When a server ships without one of its graphics cards, the empty bay must be shut, or cooling air escapes through it. Design the piece that shuts it. It goes in and out from above by hand, with 15 N at most, and stays put when the shroud's cover is off.

Datum: the bay's middle, the floor's top, and the rear face of the bay's front wall. Side walls are 99.5 mm apart. Behind the front wall runs an upright groove at each side, 2.5 mm wide at the floor and 3.4 mm near the top; the ribs behind it leave 95 mm between them. The floor is cut away within 47 mm of the middle, over a clear sheet 1.5 mm down. The cover is 40.5 mm up. A ledge 12 mm wide in the front wall has its underside at 36.5 mm. Card guides come within 43.5 mm of the middle, 15 to 27 mm back.

V-0, up to 65 °C, 100,000 a year.

A 2 mm plate in PC-ABS V0, 99 mm wide, slides down the grooves and stands on the floor at its two ends. Between them it reaches 0.7 mm lower, into the cut-away, to narrow the gap above the clear sheet from 1.5 to 0.8 mm. A 0.7 mm lip along the top takes up the groove where it widens.

To stay put without the cover, it has a tongue cut into the plate, 14 mm wide and 1.4 mm thick, with a nub that snaps under the ledge. The nub laps by 1.4 mm. Over 20 mm of tongue the strain is 1.5 × 1.4 × 1.4 / 20² = 0.74 %, acceptable for PC-ABS that is bent now and then. The nub's upper corner slopes at 45°, so a straight pull frees it. A tongue as thick as the plate would take 3 × 2400 × 9.33 × 1.4 / 20³ = 11.8 N to bend, and with friction of 0.3 the slope would make that 11.8 × 1.3 / 0.7 = 22 N, 7 N too much. So the tongue is thinned from behind to 1.4 mm: it takes 3 × 2400 × 3.2 × 1.4 / 20³ = 4.03 N to bend and 4.03 × 1.3 / 0.7 = 7.5 N to pull free, or 12 N with friction of 0.5. The force is to be tested.

A 17 mm tab behind the top edge gives the fingers a hold. Two ribbed arms run 23 mm back, 83 mm over their outsides, so they pass the card guides by 2 mm. Plate, arms and tab all draw along the arms. The tab's top is plain, as a ring sunk 0.2 mm into it to mark the finger's place would be an undercut.

The model, in OpenSCAD:

```openscad
/*
Filler. A plate that shuts an empty bay, with two ribbed arms, a tab to pull it by and a detent that snaps under the ledge.

x runs from the bay's middle; y runs back from the plate's front face, which lies 0.9 behind the front wall at the ledge;
z runs up from the system board, 37.5 below the floor's top.
*/

$fn = 96;

eps = 0.01;

WALL = 2;
RIB = 1.2;
DRAFT = 0.5;
FILM = 0.5;
TOP = 80;  // over the system board, on which the shroud stands
FLOOR = 37.5;
ROOF = TOP - WALL;
UNDERSIDE = FLOOR - WALL;
REBATE_Z = UNDERSIDE + FILM;
GROOVE_RIB_L = 3;
CATCH_Z = 74;
FILLER_W = 99;
FILLER_TOP = ROOF - 0.2;
FILLER_LIP = 0.7;
FILLER_ARMS = 83;
FILLER_ARM_L = 23;
FILLER_TAB_W = 17;
FILLER_TAB_L = 7.5;
FILLER_TAB_R = 3;
FILLER_RIBS = [76, 63, 50];
FILLER_RIB_T = 1.6;
FILLER_RIB_W = [3.8, 2.4];
// a sprung tongue in the plate
DETENT_W = 14;
DETENT_ROOT = 52;
DETENT_TOP = CATCH_Z - 0.2;
NUB_W = 5;
NUB_OUT = 2.3;
DETENT_T = 1.4;  // thinned from behind, so that the nub pulls free within 15 N
NUB = [
    [0, DETENT_TOP],
    [1.6 - NUB_OUT, DETENT_TOP],
    [-NUB_OUT, DETENT_TOP - 1.6],
    [-NUB_OUT, DETENT_TOP - 2.1],
    [0, DETENT_TOP - 7]
];

outer = FILLER_ARMS / 2;
tip = WALL + FILLER_ARM_L;
rib = [
    [outer - FILLER_RIB_W[0], WALL],
    [outer - 1, WALL],
    [outer - 1, tip - 1],
    [outer - FILLER_RIB_W[1], tip - 1]
];

// A box centred on x = 0.
module block(width, y0, y1, z0, z1) {
    translate([-width / 2, y0, z0])
        cube([width, y1 - y0, z1 - z0]);
}

// A bar from the back of the plate to the arms' tips, narrowing toward the tip by the draft angle.
module drafted(x0, x1, z0, z1) {
    w = x1 - x0;
    h = z1 - z0;
    inset = 2 * FILLER_ARM_L * tan(DRAFT);
    translate([(x0 + x1) / 2, WALL, (z0 + z1) / 2])
        rotate([-90, 0, 0])
            linear_extrude(height = FILLER_ARM_L, scale = [(w - inset) / w, (h - inset) / h])
                square([w, h], center = true);
}

module ribs() {
    for (side = [0, 1])
        mirror([side, 0])
            polygon(rib);
}

module tab() {
    hull() {
        translate([-FILLER_TAB_W / 2, WALL])
            square([FILLER_TAB_W, FILLER_TAB_L - FILLER_TAB_R]);
        for (side = [-1, 1])
            translate([side * (FILLER_TAB_W / 2 - FILLER_TAB_R), WALL + FILLER_TAB_L - FILLER_TAB_R])
                circle(r = FILLER_TAB_R);
    }
}

module flange() {
    ribs();
    translate([1 - outer, WALL])
        square([FILLER_ARMS - 2, WALL]);
    tab();
}

module plate() {
    difference() {
        union() {
            block(FILLER_W, 0, WALL, FLOOR, FILLER_TOP);
            // over the clear sheet, with room for the gate's scar
            block(FILLER_W - 2 * GROOVE_RIB_L, 0, WALL, REBATE_Z + 0.8, FLOOR);
        }
        block(DETENT_W + 2 * RIB, -eps, WALL + eps, DETENT_ROOT, DETENT_TOP + RIB);
    }
    block(FILLER_W, -FILLER_LIP, 0, FILLER_TOP - WALL, FILLER_TOP);
}

module detent() {
    block(DETENT_W, 0, DETENT_T, DETENT_ROOT, DETENT_TOP);
    rotate([90, 0, 90])
        linear_extrude(height = NUB_W, center = true)
            polygon(NUB);
}

module filler() {
    plate();
    detent();
    for (x = [-outer, outer - WALL])
        drafted(x, x + WALL, FLOOR + 0.2, FILLER_RIBS[0] + 1.1);
    for (z = FILLER_RIBS)
        intersection() {
            drafted(-outer, outer, z - FILLER_RIB_T / 2, z + FILLER_RIB_T / 2);
            translate([0, 0, FLOOR])
                linear_extrude(height = ROOF - FLOOR)
                    if (z == FILLER_RIBS[0]) flange();
                    else ribs();
        }
}

filler();
```
